- Job: close eight PCR tubes at 9 mm pitch, pass fluorescence upward, and come off with at most 10 N at a fingertip.
- Datum: the flat tube rims, 6.45 to 6.78 mm in diameter, on 7.4 mm collars.
- Each bore is 5.9 mm at 0.2 mm depth, 5.7 mm at 0.5 mm, 5.4 mm at a ring 2.45 mm down, and 5.52 mm from 2.6 mm. Below 1.4 mm the thin tube wall gives.
- The tubes' end tabs lie 0.4 mm below the rims and end 6.4 mm beyond the last axis. One has a 1.2 mm marking hole at 4.8 mm.
- A heated lid presses 5 N on each cap, at most 4 mm above the rims.
- Loads: closing, at most 20 N; a thumb's 50 N; 1.1 bar inside at 95 °C.
- No gaskets, hand assembly or release agent; minimum wall 0.25 mm.
- Yearly need: 5 million.

With no gasket allowed, the plug must seal by itself. Its 5.6 mm bead snaps past the 5.4 mm ring and stays squeezed by 0.08 mm in the bore behind. The plug is hollow, 0.28 mm thick at its neck, so that it gives. The bead is squeezed by only 4.5% as it strips from the mould.

Clear medical polypropylene, injection moulded, passes the light and bears the heat. Under 50 N a flat 0.55 mm top would reach about 39 MPa and yield, so each cap has a dome, 3.2 mm above the rim. A 7.2 mm flange stops it on the collar.

To come off one at a time, the caps are joined by pairs of bowed tethers, 1.1 × 0.8 mm. The pull tabs reach 7.3 mm from the last axis, past the tabs below, and end in a lip for the fingertip. A 0.3 mm rib marks the tab that goes over the hole.

The model, in CadQuery:

```python
"""Cap strip."""

import math
import cadquery as cq

COUNT, PITCH = 8, 9  # standard "pitch 9": cycler block, rack, eight-channel pipette
ROW = (COUNT - 1) * PITCH
DRAFT = 0.5
SLOPE = math.tan(math.radians(DRAFT))
LEAD_IN = 0.5
MARK_X = ROW / 2 + 4.8
FLANGE_D, FLANGE_T = 7.2, 0.8
PLUG_H, ROOT_D = 3, 5.8
BEAD_D, BEAD_TOP, NOSE_R = 5.6, 2.7, 0.15  # 0.2 over the ring and 0.08 over the seat, each held to 0.02
NECK_D, NECK_END = 5.35, 2.2  # clear of the ring, and within 5% of the bead, which strips from the mould
NECK_BORE, PLUG_BORE = 4.8, 5  # the plug is thin and flares at its end, so that the bead gives
DOME_WALL = 0.55  # bears a thumb's 50 N
DOME_D, DRUM_H, DOME_RISE, DOME_R, FOOT_R = 5.4, 1.2, 1.2, 1, 0.2
EAVE_H = FLANGE_T + DRUM_H
CROWN_H = EAVE_H + DOME_RISE
TETHER_D, TETHER_W, BLEND_R = 7.2, 1.1, 0.3
LUG_D, LUG_X = 2.2, 3.3  # from a cap's axis: a round lug reaches into each window
PULL_L, PULL_W, PULL_R = 7.3, 5.4, 0.6  # length from the last cap's axis
LIP_L, LIP_W, LIP_H = 0.6, 3.4, 0.8
RIB_W, RIB_H = 2.8, 0.3  # a low rib under one pull tab marks the end that goes over the hole
END_X = ROW / 2 + PULL_L


def make_cap():
    """One cap without its flange: hollow plug with a sealing bead, drum and dome."""
    outer_eave = cq.Vector(DOME_D / 2 - DRUM_H * SLOPE, EAVE_H, 0)
    inner_eave = cq.Vector(DOME_D / 2 - DOME_WALL, EAVE_H, 0)
    outer_top = cq.Vector(0, CROWN_H, 0)
    inner_top = cq.Vector(0, CROWN_H - DOME_WALL, 0)
    outer = cq.Edge.makeTangentArc(outer_top, cq.Vector(1, 0, 0), outer_eave)
    inner = cq.Edge.makeTangentArc(inner_top, cq.Vector(1, 0, 0), inner_eave)
    wall = cq.Wire.makePolygon([
        inner_eave,
        cq.Vector(NECK_BORE / 2, -NECK_END, 0),
        cq.Vector(PLUG_BORE / 2, -PLUG_H, 0),
        cq.Vector(BEAD_D / 2, -PLUG_H, 0),
        cq.Vector(BEAD_D / 2, -BEAD_TOP, 0),
        cq.Vector(NECK_D / 2, -NECK_END, 0),
        cq.Vector(NECK_D / 2 + NECK_END * SLOPE, -LEAD_IN, 0),
        cq.Vector(ROOT_D / 2, 0, 0),
        cq.Vector(DOME_D / 2, FLANGE_T, 0),
        outer_eave,
    ])
    axis = cq.Edge.makeLine(outer_top, inner_top)
    section = (
        cq.Sketch()
        .face(cq.Wire.assembleEdges([outer, axis, inner, *wall.Edges()]))
        .vertices(cq.NearestToPointSelector((BEAD_D / 2, -PLUG_H, 0))).fillet(NOSE_R).reset()
        .vertices(cq.NearestToPointSelector(outer_eave.toTuple())).fillet(DOME_R).reset()
        .vertices(cq.NearestToPointSelector(inner_eave.toTuple())).fillet(DOME_R - DOME_WALL).reset()
    )
    return cq.Workplane("XZ").placeSketch(section).revolve(360, (0, 0, 0), (0, 1, 0))


# Flanges, two bowed tethers and a lug in each gap, and pull tabs
pulls = (
    cq.Workplane()
    .rarray(ROW + PULL_L, 1, 2, 1)
    .rect(PULL_L, PULL_W)
    .extrude(FLANGE_T)
    .edges("|Z")
    .fillet(PULL_R)
)
lugs = [(i * PITCH - ROW / 2 + PITCH - LUG_X, 0) for i in range(COUNT - 1)]
web = (
    cq.Workplane()
    .rarray(PITCH, 1, COUNT - 1, 1)
    .circle(TETHER_D / 2)
    .circle(TETHER_D / 2 - TETHER_W)
    .extrude(FLANGE_T)
    .union(cq.Workplane().rarray(PITCH, 1, COUNT, 1).circle(FLANGE_D / 2).extrude(FLANGE_T))
    .union(cq.Workplane().pushPoints(lugs).circle(LUG_D / 2).extrude(FLANGE_T))
    .union(pulls)
    .edges("|Z")
    .filter(lambda e: abs(e.Center().y) > BLEND_R and abs(e.Center().x) < (ROW + FLANGE_D) / 2)
    .fillet(BLEND_R)
)

# A lip for the fingertip under each pull tab, just past the tube strip's tab
lips = (
    cq.Workplane()
    .rarray(2 * END_X - LIP_L, 1, 2, 1)
    .rect(LIP_L, LIP_W)
    .extrude(-LIP_H, taper=2 * DRAFT)
)

# The rib that tells the ends apart
rib = cq.Workplane().center(MARK_X, 0).rect(LIP_L, RIB_W).extrude(-RIB_H, taper=2 * DRAFT)

bores = cq.Workplane().rarray(PITCH, 1, COUNT, 1).circle((NECK_D + NECK_BORE) / 4).extrude(FLANGE_T)
strip = web.union(lips).union(rib).cut(bores)

cap = make_cap()
for i in range(COUNT):
    strip = strip.union(cap.translate((i * PITCH - ROW / 2, 0, 0)))

result = (
    strip.edges("%CIRCLE")
    .filter(lambda e: e.IsClosed() and math.isclose(e.radius(), DOME_D / 2, rel_tol=1e-6))
    .fillet(FOOT_R)  # the domes' feet
)
```
